An actuator's brake is closed at each end by a fixed plate, and one design serves both ends. A bronze friction disc, 28 mm across with a 12.2 bore, rubs on one face with up to 5,000 N.

Around the screw's axis:
- journal 11.95 mm, turning
- seat bore 45 mm
- behind the plate, at one end, a flat floor; at the other only a ledge from 40 mm outward
- on the disc's side, a clamped sleeve, 44.8 outside and 37 inside

Air pushed by the rod, about 10 cm³/s, must get past each plate: from the 40 mm opening into the sleeve at one end, and from the sleeve to the seat's outer edge at the other. Greased. The seat has room for 5 mm of thickness. 8,000 a year.

The ledge end is the hard case, because the plate must span from the disc's mean radius of 10.6 mm to the ledge at 20. The bending moment across a diameter is 5,000 / π x 9.4 = 15,000 Nmm. At 3.7 mm thick, and through a notch, that gives about 250 MPa on average. Mild steel would yield, so the plate is C45, hardened to 45 HRC, which also resists the bronze.

It is a flat shape needed 8,000 times a year: blanked and pierced in one die, hardened, then ground on both faces.

The outside is 44.6 for an easy fit in the seat, and the 13 mm bore clears the journal. Three round notches in the rim reach in to a radius of 17.3 mm, 1.2 mm inside the sleeve's bore. Together they open about 14 mm² there, so the air moves at under 1 m/s.

The model, in OpenSCAD:

```openscad
// Brake plate.

$fn = 96;

AIR_NOTCH = 10;
PLATE_D = 44.6;
PLATE_BORE = 13;
PLATE_T = 3.7;

eps = 0.01;

// A round step between two heights.
module rod(d, z0, z1) {
    translate([0, 0, min(z0, z1)])
        cylinder(d = d, h = abs(z1 - z0));
}

// A cutter that runs past both heights.
module bore(d, z0, z1) {
    rod(d, min(z0, z1) - eps, max(z0, z1) + eps);
}

module ring(d, hole, length) {
    difference() {
        rod(d, 0, length);
        bore(hole, 0, length);
    }
}

difference() {
    ring(PLATE_D, PLATE_BORE, PLATE_T);
    for (i = [0:2])
        rotate([0, 0, 45 + i * 120])
            translate([PLATE_D / 2, 0, 0])
                bore(AIR_NOTCH, 0, PLATE_T);
}
```
